This part is the barrel of a small cannon that shoots a stretched rubber band.

Datum: the mounting screw, on the front face of the plate that carries the barrel.
- Mounting plate: 3 mm thick; M3 x 12 screw at the datum; slots 3.25 x 5.25 mm, 6.5 mm above and below.
- Band: 1.8 mm wide when stretched. Its rear end is hooked 32.5 mm behind the datum and 19.1 mm above it. It must span 126 mm, pulls 3 N and must not slip up or down off the muzzle.
- A flat stiffener, 3 mm thick, lies underneath, from 11 to 70 mm ahead. Up to 22.75 mm it is a fork that straddles this part. Its top is 0.5 mm above the datum. It has slots 4.05, 10.05 and 4.05 mm long at 28, 46.5 and 65 mm, and M3 x 8 screws from below at 34 and 59 mm.
- A hand may put 1.3 N on the muzzle.
- Make 1,000 a year.

The band's span sets the length. With the muzzle seat 6.7 mm above the datum, 126 mm of band puts it 93 mm ahead. A 1 mm deep notch then makes the blade 94 mm long. The notch is 2.8 mm high for the 1.8 mm band.

A 3 mm MDF blade on edge, laser cut, suits the mounting slots. It is 12 mm high, and 20 mm over the first 22.5 mm to take two tabs and the mounting screw's nut.

The stiffener lies in a 3 mm rebate. Above its nut pockets only 3.5 mm of blade remains. There 1.3 N up or down at the muzzle gives about 82 / 6.1 = 13 MPa if the blade worked alone. So three tabs pass load to the stiffener, and the pockets' inner corners have a 0.8 mm radius.

The part in build123d (millimetres):

```python
"""Barrel blade, lying flat on z = 0. Its root on x = 0 and its muzzle toward -x; y is up, with the brief's datum at y = 20.5. The support is the stiffener."""

from build123d import *

T = 3  # MDF
SLOT_PLAY = 0.25  # takes up the scatter of sheet and cut; the screws draw the joints tight
LEAD_IN = 0.5  # on every tab
CORNER_R = 1.5
LONG_TAB = 10  # the middle tab into the stiffener
M3_CLEAR = 3.4
NUT_AF, NUT_H = 5.5, 2.4  # ISO 4032 M3
NUT_PLAY = 0.3
NUT_NECK = 3.2  # from a plate's edge to its captive nut
T_SLOT_DEPTH = 10
COLLAR_R = 1
BLADE_L, BLADE_H, BLADE_TOP = 94, 12, 30  # no handle: its root bears about 4 N sideways at the muzzle; the servos that aim the barrel give way at about 1.3 N
BLADE_ROOT_L, BLADE_ROOT_H = 22.5, 20
BLADE_SCREW_Z, BLADE_TAB, BLADE_TAB_PITCH = 20.5, 5, 13  # tabs
BLADE_BOTTOM = BLADE_TOP - BLADE_H
NOTCH_W, NOTCH_DEPTH, NOTCH_Z, NOTCH_R = 2.8, 1, 27.2, 0.5
SUPPORT_TO = 70
SUPPORT_SCREWS = (34, 59)
SUPPORT_NECK, SUPPORT_SLOT_DEPTH, SUPPORT_POCKET_R = 2.5, 5.5, 0.8
SUPPORT_TAB, SUPPORT_TAB_GAP = 4, 4  # an outer tab stands this far beyond each screw, so that the support bridges the nuts' pockets
SUPPORT_TABS = ((SUPPORT_SCREWS[0] - SUPPORT_TAB_GAP - SUPPORT_TAB / 2, SUPPORT_TAB), (sum(SUPPORT_SCREWS) / 2, LONG_TAB),
                (SUPPORT_SCREWS[1] + SUPPORT_TAB_GAP + SUPPORT_TAB / 2, SUPPORT_TAB))  # middle, length


def tab(width):
    """A tab on an edge at the origin, pointing to +x."""
    with BuildSketch() as sketch:
        Rectangle(T, width, align=(Align.MIN, Align.CENTER))
        chamfer(sketch.vertices().group_by(Axis.X)[-1], LEAD_IN)
    return sketch.sketch


def t_slot():
    """Screw channel and pocket for an ISO 4032 M3 nut, from an edge at the origin toward -x."""
    with BuildSketch() as sketch:
        Rectangle(T_SLOT_DEPTH, M3_CLEAR, align=(Align.MAX, Align.CENTER))
        with Locations((-NUT_NECK, 0)):
            Rectangle(NUT_H + NUT_PLAY, NUT_AF + NUT_PLAY, align=(Align.MAX, Align.CENTER))
    return sketch.sketch


def short_t_slot():
    """The same where the screw ends with its nut; the pocket's far corners are round, as the blade bends there."""
    with BuildSketch() as sketch:
        Rectangle(SUPPORT_NECK, M3_CLEAR, align=(Align.MAX, Align.CENTER))
        with Locations((-SUPPORT_NECK, 0)):
            Rectangle(SUPPORT_SLOT_DEPTH - SUPPORT_NECK, NUT_AF + NUT_PLAY, align=(Align.MAX, Align.CENTER))
        fillet(sketch.vertices().group_by(Axis.X)[0], SUPPORT_POCKET_R)
    return sketch.sketch


seat = BLADE_BOTTOM + T  # the support lies in a rebate
with BuildPart() as blade:
    with BuildSketch() as outline:
        with Locations((0, BLADE_TOP)):
            Rectangle(BLADE_L, BLADE_H, align=Align.MAX)
            Rectangle(BLADE_ROOT_L, BLADE_ROOT_H, align=Align.MAX)
        fillet(outline.vertices().group_by(Axis.X)[0], CORNER_R)
        fillet(outline.vertices().group_by(Axis.Y)[0].sort_by(Axis.X)[0], COLLAR_R)
        with Locations((-BLADE_L, NOTCH_Z)):
            RectangleRounded(2 * NOTCH_DEPTH, NOTCH_W, NOTCH_R, mode=Mode.SUBTRACT)
        with Locations((-BLADE_ROOT_L, seat)):
            Rectangle(SUPPORT_TO + SLOT_PLAY - BLADE_ROOT_L, T, align=Align.MAX, mode=Mode.SUBTRACT)
        for ahead, length in SUPPORT_TABS:
            with Locations(Location((-ahead, seat), -90)):
                add(tab(length))
        with Locations(*[Location((-ahead, seat), -90) for ahead in SUPPORT_SCREWS]):
            add(short_t_slot(), mode=Mode.SUBTRACT)
        with Locations((0, BLADE_SCREW_Z)):
            with GridLocations(0, BLADE_TAB_PITCH, 1, 2):
                add(tab(BLADE_TAB))
            add(t_slot(), mode=Mode.SUBTRACT)
    extrude(amount=T)

result = blade.part
```
